Design the piece that carries torque from a stainless steel shaft into the moulded polypropylene wheel of a robotic mower. Distances run outward from the shaft's shoulder.

- The shaft's end is 10 mm round with one flat, 9 mm over the flat, and 22.5 mm long. Its shoulder is 12 mm across.
- An M5 screw in the shaft's end pulls the wheel inward. The wheel's web must come to rest 23 mm from the shoulder, on this piece.
- The wheel's socket will be moulded to suit, at most 24 mm across, from 3 to 23 mm. Between the shoulder and the socket there is room for 30 mm across.
- Torque: 7.5 N m peak, in both directions, many times an hour. Keep the pressure on the polypropylene below 10 MPa.
- The wheel comes off for cleaning, so this joint gets wet.

Quantity: 20,000 a year.

If the flat drove the plastic directly, 7.5 N m over a flat 6 mm wide and 20 mm long would press on it with about 125 MPa. The hub turns that small flat into a large hexagon, 19 mm across flats. Six faces, each loaded over half its width along 20 mm, bring the peak down to about 8 MPa. This holds only if the socket is moulded without draft. Half a degree would open it by 0.17 mm a side toward its mouth, while the polypropylene gives only a few hundredths; the hexagon would then bear mainly near the web, and on less than 16 mm of length the peak passes 10 MPa. On the shaft's flat the peak is about 110 MPa, which metal bears.

The hub is 23 mm long, half a millimetre more than the shaft's end. The screw therefore clamps web, hub and shoulder together, and never bottoms on the shaft. A collar, 26 mm across and 2.8 mm thick, lies in the room before the socket.

A hexagon with a flatted bore is slow to machine but natural to press from powder. All its sides run along the pressing direction, and it has just two levels. Stainless powder keeps it from rusting on to the shaft. The bore has 0.1 mm of play.

The model, in build123d:

```python
"""Wheel hub."""

import math
from build123d import *

HUB_AF = 19
HUB_Z = (2, 25)  # both ends, from the wheel's inner face, which lies 2 mm inward of the shaft's shoulder; the model's z = 0 is the shoulder
HUB_COLLAR = (26, 2.8)
SHAFT_END = (10, 9)  # diameter, and size over the flat


def tan(degrees):
    return math.tan(math.radians(degrees))


def polar(r, degrees):
    return r * math.cos(math.radians(degrees)), r * math.sin(math.radians(degrees))


def ring_of(r, count, start=0):
    return [polar(r, start + 360 * k / count) for k in range(count)]


def outline(corners, grow=0, z=0):
    """The wire round anticlockwise corners (x, y, radius), moved out by grow."""
    marks = []
    for k, (x, y, r) in enumerate(corners):
        here = Vector(x, y, z)
        come = (here - Vector(*corners[k - 1][:2], z)).normalized()
        go = (Vector(*corners[(k + 1) % len(corners)][:2], z) - here).normalized()
        turn = math.atan2(come.cross(go).Z, come.dot(go))
        out = Vector(come.Y + go.Y, -come.X - go.X).normalized()
        here += out * (grow / math.cos(turn / 2))
        r = r and max(r + grow * math.copysign(1, turn), 0.5)
        leg = r * math.tan(abs(turn) / 2)
        marks.append((here - come * leg, here - out * math.copysign(r / math.cos(turn / 2) - r, turn), here + go * leg, r))
    edges = []
    for k, (start, middle, end, r) in enumerate(marks):
        edges.append(Edge.make_line(marks[k - 1][2], start))
        if r:
            edges.append(Edge.make_three_point_arc(start, middle, end))
    return Wire(edges)


def pin(at, root, tip, d, draft=0):
    """A round post or cored hole along z, d across at its tip and wider by draft toward its root."""
    plane = Plane((*at[:2], root), z_dir=(0, 0, 1 if tip > root else -1))
    length = abs(tip - root)
    return Solid.make_cone(d / 2 + length * tan(draft), d / 2, length, plane) if draft else Solid.make_cylinder(d / 2, length, plane)


def hexagon(across_flats, r=0):
    return [(*at, r) for at in ring_of(across_flats / math.sqrt(3), 6)]


def flatted(d, over_flat, z0, z1):
    """A round with one flat, which faces +x."""
    return pin((0, 0), z0, z1, d).cut(Solid.make_box(d, d, z1 - z0, Plane((over_flat - d / 2, -d / 2, z0)))).solid()


length = HUB_Z[1] - HUB_Z[0]
with BuildPart() as hub:
    Cylinder(HUB_COLLAR[0] / 2, HUB_COLLAR[1], align=(Align.CENTER, Align.CENTER, Align.MIN))
    extrude(Face(outline(hexagon(HUB_AF, 1))), length, dir=(0, 0, 1))
    add(flatted(SHAFT_END[0] + 0.1, SHAFT_END[1] + 0.1, 0, length), mode=Mode.SUBTRACT)

result = hub.part
```
